Low on two corners of a floor robot, a laser scanner looks out through a gap between an upper cage and this guard, which keeps trolley wheels off the scanner's lower end. Take the scanner's axis as origin, x toward the corner it watches, and heights from the deck's underside. The cage ends in two legs, 3 mm thick, at x −39 to −36 and 26 to 35 mm either side of the axis; their lower ends are at −77. The scanner's body is 50 mm square. It goes in from behind, between the legs, and is screwed from below; its scan must stay free from −42 to −77. Under one of the two scanners, another plate lies at −94. The guard should take a 100 N push from the front, in splashing water. Each machine has two, so 2,400 a year.

The scanner's screws are driven from below, so the guard can't be a floor; it is an open rail. A 3 mm strip of S235, 15 mm high, is laser-cut and folded with six bends. It starts at −77, just under the scan, and ends at −92, 2 mm above the plate at −94.

Inside it measures 84 mm across, so the whole underside of the 50 mm body stays open to the key. The front corners are cut off at 45 degrees. At the back the ends turn inward to y ±26, where they meet the legs' ends and are welded.

A 100 N push on the middle of the front, taken as a simple beam 87 mm long, gives 100 × 87/4 / 22.5 mm³ = 97 MPa, below the 235 MPa yield. The cage's two legs are stressed more: they stand free from −42 down, and the push at the guard's mid-height, −84.5, bends them with a lever of 42.5 mm. Each is 9 mm wide and 3 mm thick, so 100 × 42.5 / (2 × 13.5 mm³) = 157 MPa, still below yield. Powder coat follows the welding.

The model, in CadQuery:

```python
"""Scanner guard."""

import cadquery as cq

LIGHT = 3
CAGE = [(-36, -42), (18, -42), (42, -18), (42, 18), (18, 42), (-36, 42)]
CAGE_H = 77
DEPTH = 15
BEND = 3  # inside bend radius
OPENING = 52

top = cq.Workplane("XY", origin=(0, 0, -CAGE_H))

inside = top.polyline(CAGE).close().extrude(-DEPTH).edges("|Z").fillet(BEND)

guard = (
    top.polyline(CAGE).close()
    .offset2D(LIGHT, "intersection")
    .extrude(-DEPTH)
    .edges("|Z").fillet(BEND + LIGHT)
    .cut(inside)
)

# the open side, between the two folded ends
guard = guard.cut(top.center(-36, 0).rect(4 * LIGHT, OPENING).extrude(-DEPTH))

result = guard
```
